Design the outer shell of a calf cuff for the right leg of a walking load frame. It backs a soft liner and spreads the frame's push over the calf, up to about 120 N when the knee's spring resists a folding leg. Its datum is the middle of a 44 mm wide flat on the outer side of the leg, where four M4 screws, 31 mm apart fore and aft and 60 mm apart in height, hold it to a bracket.

From that flat the liner's outside turns forward through 66° at a 30 mm radius onto a 50 mm panel, and rearward through 90° at a 56 mm radius. It narrows downward like the calf. A strap buckle sits on the front panel on two 4 mm rivets, 44 mm apart. The shell must give a little with the muscle and stand sweat, mud and washing. Yearly need: 300.

It has to be stiff where it is screwed on and springy at its ends. Polypropylene sheet of 1.5 mm does both, bends many times without cracking and takes up no water. Cut flat and then formed, it needs no mould, which suits 300 a year.

The shell follows the liner: front panel, 66° bend, side flat, 90° bend. It ends in a short free wing 26 mm past the rear bend, so the inner side of the calf is left to the liner and strap and different legs fit. The side flat and the wing veer a few degrees in the blank, so the formed shell closes as a cone.

It is about 117 mm high at the screws, where the push enters, and lower toward both ends, with large corner radii against the leg. The screw holes are 4.5 mm. Four slots, 44 mm long, cross the rear part.

The model, in CadQuery:

```python
"""Right shank shell. The origin is the middle of the side flat, on its face toward the leg; x runs down the leg, y rearward and z toward the leg."""

import cadquery as cq
from math import acos, atan2, copysign, cos, degrees, hypot, radians, tan

CLEAR = 4.5
SCREW_Y = 15.5
CUFF_CLOTH, SHELL_T, CUFF_TAPER, CUFF_FLAT = 0.5, 1.5, 3, 44
# flats, bends and radii from the buckle round to the free end; half heights
CUFF = dict(screws=30, way=[(50, 66, 30), (CUFF_FLAT, 90, 56), (12, 90, 52), (44, 66, 46), (17,)], high=60, low=48, wing=14)
CUFF_SLOTS = (8, -5, -16, -29)
BUCKLE_IN = 12
BUCKLE_SEAT = 3.3
BUCKLE_RIVET = (22, 15)
WEB_T = 1.5
EYE_R = 1.8


def pos(x=0.0, y=0.0, z=0.0):
    return cq.Location((x, y, z))


def turn_x(angle):
    return cq.Location((0, 0, 0), (1, 0, 0), angle)


def turn_z(angle):
    return cq.Location((0, 0, 0), (0, 0, 1), angle)


def outline(corners):
    """A wire through corners (u, v, radius)."""
    points = [cq.Vector(c[0], c[1], 0) for c in corners]
    marks = []
    for k, (p, corner) in enumerate(zip(points, corners)):
        a, b = (p - points[k - 1]).normalized(), (points[(k + 1) % len(points)] - p).normalized()
        turn = atan2(a.cross(b).z, a.dot(b))
        inward = cq.Vector(-a.y - b.y, a.x + b.x, 0).normalized()
        r = corner[2] if abs(turn) > 1e-6 else 0
        back = r * tan(abs(turn) / 2)
        marks.append((p - a * back, p + inward * copysign(r / cos(turn / 2) - r, turn), p + b * back))
    edges = []
    for (start, middle, end), following in zip(marks, marks[1:] + marks[:1]):
        if (end - start).Length > 1e-6:
            edges.append(cq.Edge.makeThreePointArc(start, middle, end))
        if (following[0] - end).Length > 1e-6:
            edges.append(cq.Edge.makeLine(end, following[0]))
    return cq.Wire.assembleEdges(edges)


def box(u0, u1, v0, v1, r=0):
    return [(u0, v0, r), (u1, v0, r), (u1, v1, r), (u0, v1, r)]


class Band:
    """Webbing, padding or sheet that runs along +y and is bent on its way.
    steps: (run, angle, radius, skew, veer): a flat of that length, in whose middle the band veers in its own plane, then a bend toward +z whose line
    is skewed. The band lies from lift to lift + thick over the face that the radii belong to. Flat number base stays on XY, its middle at the origin."""

    def __init__(self, thick, steps, lift=0.0, base=0):
        self.thick, self.bends, self.legs, self.middles, self.folds = thick, [], [], [], [cq.Location()]
        pen, s = cq.Location(), 0.0
        for run, angle, radius, skew, veer in [(*step, 0, 0, 0, 0)[:5] for step in steps]:
            self.legs.append((s, pen))
            pen, s = pen * pos(0, run / 2) * turn_z(veer), s + run / 2
            self.legs.append((s, pen))
            self.middles.append((s, pen * turn_z(-veer / 2), veer, self.folds[-1]))
            pen, s = pen * pos(0, run / 2), s + run / 2
            if angle:
                inner = radius - lift - thick
                k = 0.38 if inner <= thick else 0.43 if inner <= 3 * thick else 0.5
                width, centre = radians(angle) * (inner + k * thick), thick + inner
                line = pen * turn_z(skew)
                self.bends.append(dict(line=line, angle=angle, inner=inner, width=width, centre=centre))
                self.folds.append(self.folds[-1] * line * pos(0, 0, centre) * turn_x(angle) * pos(0, -width, -centre) * line.inverse)
                drift = width * tan(radians(skew))
                pen, s = line * pos(drift, width) * turn_z(-skew), s + hypot(drift, width)
        self.length, self.origin = s, self.middles[base][1]
        self.home = pos(0, 0, lift) * (self.middles[base][3] * self.origin).inverse

    def middle(self, flat):
        return self.middles[flat][0]

    def on(self, flat):
        """The place of a flat's middle."""
        return self.home * self.middles[flat][3] * self.middles[flat][1]

    def eye(self, bend):
        """The place of the bar that a bend wraps: x along it, y the way the band came."""
        return self.home * self.folds[bend] * self.bends[bend]["line"] * pos(0, 0, self.bends[bend]["centre"])

    def spot(self, s, across, r=0):
        start, pen = max((leg for leg in self.legs if leg[0] <= max(s, 0) + 1e-6), key=lambda leg: leg[0])
        mitres = [middle * pos(across / cos(radians(veer / 2))) for at, middle, veer, _ in self.middles if abs(at - s) < 1e-6]
        x, y, _ = (mitres[0] if mitres else pen * pos(across, s - start)).toTuple()[0]
        return x, y, r

    def bent(self, face, bend):
        """The part of the blank that lies in a bend, laid round it."""
        inner, outer, size = bend["inner"], bend["inner"] + self.thick, face.BoundingBox()
        sweep = radians(bend["angle"])

        def seen(wire, reach):
            edges = []
            for e in wire.Edges():
                points = e.positions([k / 12 for k in range(13)])
                spots = [cq.Vector(p.x, reach * tan((p.y / bend["width"] - 0.5) * sweep), -reach) for p in points]
                edges.append(cq.Edge.makeSpline(spots, parameters=list(range(13))))
            return cq.Wire.assembleEdges(edges)

        def prism(wire, more):
            return cq.Solid.makeLoft([seen(wire, inner * cos(sweep / 2) * 0.9 - more), seen(wire, outer + 1 + more)], True)

        shell = (
            cq.Workplane("YZ", origin=(size.xmin - 1, 0, 0))
            .circle(outer)
            .circle(inner)
            .extrude(size.xlen + 2)
            .intersect(cq.Workplane(obj=prism(face.outerWire(), 0)))
        )
        for window in face.innerWires():
            shell = shell.cut(cq.Workplane(obj=prism(window, 0.5)))
        return shell.solids().val().moved(pos(0, 0, bend["centre"]) * turn_x(bend["angle"] / 2))

    def folded(self, blank):
        parts, ahead = [], cq.Face.makeFromWires(outline(box(-900, 900, 0, 1500)))
        up = cq.Vector(0, 0, self.thick)
        for fold, bend in zip(self.folds, self.bends):
            line, zone = bend["line"], cq.Face.makeFromWires(outline(box(-900, 900, 0, bend["width"])))
            parts += [cq.Solid.extrudeLinear(f, up).moved(fold) for f in blank.cut(ahead.moved(line)).Faces()]
            parts += [self.bent(f, bend).moved(fold * line) for f in blank.moved(line.inverse).intersect(zone).Faces()]
            blank = blank.intersect(ahead.moved(line * pos(0, bend["width"])))
        parts += [cq.Solid.extrudeLinear(f, up).moved(self.folds[-1]) for f in blank.Faces()]
        return parts[0].fuse(*parts[1:], tol=1e-3).clean().moved(self.home)


def tapered(way):
    """Each flat veers so much that the ring closes as a cone."""
    halves = [0, *(tan(radians(step[1] / 2)) for step in way[:-1]), 0]
    return [(*step, 0, 0)[:3] + (0, -CUFF_TAPER * (a + b) * (0 < k < len(way) - 1)) for k, (step, a, b) in enumerate(zip(way, halves, halves[1:]))]


def even_sides(half):
    return [*half, *((c[0], -c[1], *c[2:]) for c in half[::-1])]


def cuff_cloth():
    return Band(CUFF_CLOTH, tapered(CUFF["way"]), 0, 1)


def strap_place():
    """The strap starts where the band's last bend does."""
    run, *_, veer = tapered(CUFF["way"])[3]
    return cuff_cloth().on(3) * turn_z(veer / 2) * pos(0, run / 2 - 2)


def cuff_strap():
    """Hook tape, sewn to the buckle's catch. Where it is laid on the facing sets the girth, within 30 either way."""
    way, band = tapered(CUFF["way"]), cuff_cloth()
    gap = cq.Plane(band.on(4).inverse * band.on(0) * pos(0, 0, -SHELL_T - BUCKLE_SEAT - EYE_R))
    start, normal, ahead = gap.origin, gap.zDir, gap.yDir
    close, fold = degrees(acos(normal.z)), degrees(atan2(normal.x, -normal.y))
    corner = start.dot(normal) / normal.y
    setback, far = 6 * tan(radians(close / 2)), (start - cq.Vector(0, corner, 0)).dot(ahead) + BUCKLE_IN - way[0][0] / 2
    return Band(WEB_T, [(4, *way[3][1:3]), (way[4][0] / 2 + corner - setback, close, 6, fold), (far - setback, 180, EYE_R), (7,)], -WEB_T)


def buckle_place():
    """The strap's eye, on the first flat of the cuff."""
    eye = cq.Plane(cuff_cloth().on(0).inverse * strap_place() * cuff_strap().eye(2))
    return pos(eye.origin.x, eye.origin.y) * turn_z(degrees(atan2(eye.xDir.y, eye.xDir.x)))


def make_right_shank_shell():
    c, way = CUFF, tapered(CUFF["way"])
    band = Band(SHELL_T, [*way[:2], (way[2][0], 0, 0, 0, way[2][4]), (c["wing"],)], -SHELL_T, 1)
    m = band.middle
    half = [(5, c["low"] - 3, 8), (m(1), c["high"] - 1, 60), (m(2), c["low"] - 5, 20), (band.length, c["low"] - 6, 13)]

    def circle(r, place):
        return cq.Wire.makeCircle(r, cq.Vector(0, 0, 0), cq.Vector(0, 0, 1)).moved(place)

    slots = [outline(box(-22, 22, s - 1.8, s + 1.8, 1.5)).moved(band.middles[2][1]) for s in CUFF_SLOTS]
    screws = [circle(CLEAR / 2, band.origin * pos(s * c["screws"], y)) for y in (-SCREW_Y, SCREW_Y) for s in (-1, 1)]
    # the holes for the buckle's rivets
    buckle = band.middles[0][1] * buckle_place()
    rivets = [circle(2, buckle * pos(s * BUCKLE_RIVET[0], BUCKLE_RIVET[1])) for s in (-1, 1)]

    blank = cq.Face.makeFromWires(outline([band.spot(*corner) for corner in even_sides(half)]), [*slots, *screws, *rivets])
    return cq.Workplane(obj=band.folded(blank))


result = make_right_shank_shell()
```
